- Last piece of a meal chute: it takes the meal over the stand's edge and drops it into a trough.
- Datum: middle of the chute floor's front edge, on the underside, 248 mm above the ground.
- The chute's floor falls at 37.5° and is 361 mm wide over its corners. Its sides lean out by 6°.
- Each chute side ends in a slanting edge. It runs from the floor corner to a point 115 mm forward, 208 mm up and 202 mm from the middle.
- The stand's lower rail ends 15 mm forward; its top is 100 mm above the ground.
- The trough is 120 mm high and starts 115 mm forward.
- Load: dry meal, about 1 t/h.
- Quantity: 60 a year.

Meal must not meet a step or a flatter floor at the joint, so the spout keeps the chute's 37.5° slope and the 6° lean of its sides.

The lip lies 145 mm forward, 30 mm inside the trough's near edge. There it is 137 mm above the ground and clears the trough's rim by 17 mm. Going much further at this slope would bring it down to the rim.

Floor and sides are one piece of 3 mm S235, laser cut and folded with a 3 mm inside radius. The sides are triangles: one edge butts against the chute's slanting edge, and the front edge rises from the lip to the same upper point. That leaves the front open. The piece is welded on and painted.

CAD program (CadQuery, mm):

```python
"""Spout. Forward is -y and up is +z; the origin lies 455 mm behind the brief's datum and 671.5 mm above it."""

from math import cos, degrees, radians, sin, tan
import cadquery as cq

SHEET = 3
CHANNEL = (100, 50)
STAND_W = 940
STAND_H = 920
HOOD_R = 440
KNEE_Z = 1180
SIDE_Y = STAND_W / 2 - CHANNEL[1]
WALL_LEAN = 36
THROAT = HOOD_R - (KNEE_Z - STAND_H) * tan(radians(WALL_LEAN))
CHUTE_SLOPE, CHUTE_LEAN, ROOF_SLOPE = 37.5, 6, 44
CHUTE_TOP_Y, ROOF_Y, SEAM_Y, MOUTH_Y, LIP_Y = SIDE_Y - SHEET, -175, -455, -562, -600
SPOUT_RISE = 0.78  # share of the mouth's edge that belongs to the spout


def fold(a, b, first, second):
    """The bend at the corner a-b of two panels with these normals, and the edge where each panel starts."""
    radius = 2 * SHEET
    to_axis = (first + second) * (radius / (1 + first.dot(second)))
    edges = [[p + to_axis - normal * radius for p in (a, b)] for normal in (first, second)]
    outline = edges[0] + [p + first * SHEET for p in edges[0][::-1]]
    section = cq.Face.makeFromWires(cq.Wire.makePolygon(outline, close=True))
    start = a + to_axis
    angle = degrees(first.getAngle(second))
    bend = cq.Solid.revolve(section, angle, start, start + first.cross(second))
    return bend, edges


def panel(corners, normal):
    """A flat panel of sheet."""
    face = cq.Face.makeFromWires(cq.Wire.makePolygon(corners, close=True))
    return cq.Solid.extrudeLinear(face, normal * SHEET)


FLOOR_UP = cq.Vector(0, -sin(radians(CHUTE_SLOPE)), cos(radians(CHUTE_SLOPE)))
SIDE_IN = cq.Vector(-cos(radians(CHUTE_LEAN)), 0, sin(radians(CHUTE_LEAN)))


def chute_side(y, z):
    return cq.Vector(THROAT + z * tan(radians(CHUTE_LEAN)), y, z)


def floor_corner(y):
    return chute_side(y, (y - CHUTE_TOP_Y) * tan(radians(CHUTE_SLOPE)) - SHEET * FLOOR_UP.z)


def roof_corner(y):
    return chute_side(y, (y - ROOF_Y) * tan(radians(ROOF_SLOPE)))


def across(points):
    """An outline from its half at +x."""
    return [*points, *[cq.Vector(-p.x, p.y, p.z) for p in points[::-1]]]


SPOUT_TIP = floor_corner(LIP_Y) + (roof_corner(MOUTH_Y) - floor_corner(LIP_Y)) * SPOUT_RISE

bend, (floor, side) = fold(floor_corner(LIP_Y), floor_corner(SEAM_Y), FLOOR_UP, SIDE_IN)

result = (
    cq.Workplane(obj=bend)
    .union(cq.Workplane(obj=panel([*side, SPOUT_TIP], SIDE_IN)))
    .mirror("YZ", union=True)
    .union(cq.Workplane(obj=panel(across(floor), FLOOR_UP)))
)
```
